The arm's main joints each have an inner link turning on a fixed 22 mm stainless pin between two outer plates. Please design the ring that keeps the inner link centred, one on each side.

From the joint's mid-plane, the outer plate's inner face is at 46 mm. The inner link's bush ends in a flange of filled PPS, 32 mm across, whose face is at 39 mm. The link must turn freely, with about a quarter of a millimetre of play on each side.

The worst place is the slew joint, whose pin is upright: the lower ring carries the arm and its load, about 650 N, while the joint swings slowly through 120°. It runs in sea water with no grease, and sand gets in. There are six in a vehicle, 72 a year.

The gap is 46 − 39 = 7 mm, so a ring 6.75 mm long leaves the 0.25 mm of play asked for. It is 32 mm across, to match the bush's flange, and bored 22.5 mm, so that it slips over the pin and can turn if it wants to.

With the small chamfers taken off, about 377 mm² carry the load: 650 / 377 = 1.7 MPa, which acetal bears easily. It slides on PPS without grease and cannot corrode between stainless plates.

At 72 a year it is turned from rod: one bore, two faces and a 0.3 mm chamfer on each outer edge.

CAD program (CadQuery, mm):

```python
"""Pivot spacer. z runs along the pin from one face of the ring, not from the joint's mid-plane: against the outer plate, the ring's faces lie 39.25 and 46 mm from there."""

import cadquery as cq

INNER = 56
OUTER = 92
LINK_T = 10
PIN = 22
BUSH_FLANGE = 1
END_PLAY = 0.25
length = (OUTER - INNER) / 2 - LINK_T - BUSH_FLANGE - END_PLAY

result = (
    cq.Workplane("XY")
    .circle((PIN + 10) / 2)
    .extrude(length)
    .edges("%CIRCLE")
    .chamfer(0.3)
    .faces(">Z")
    .workplane()
    .hole(PIN + 0.5)
)
```
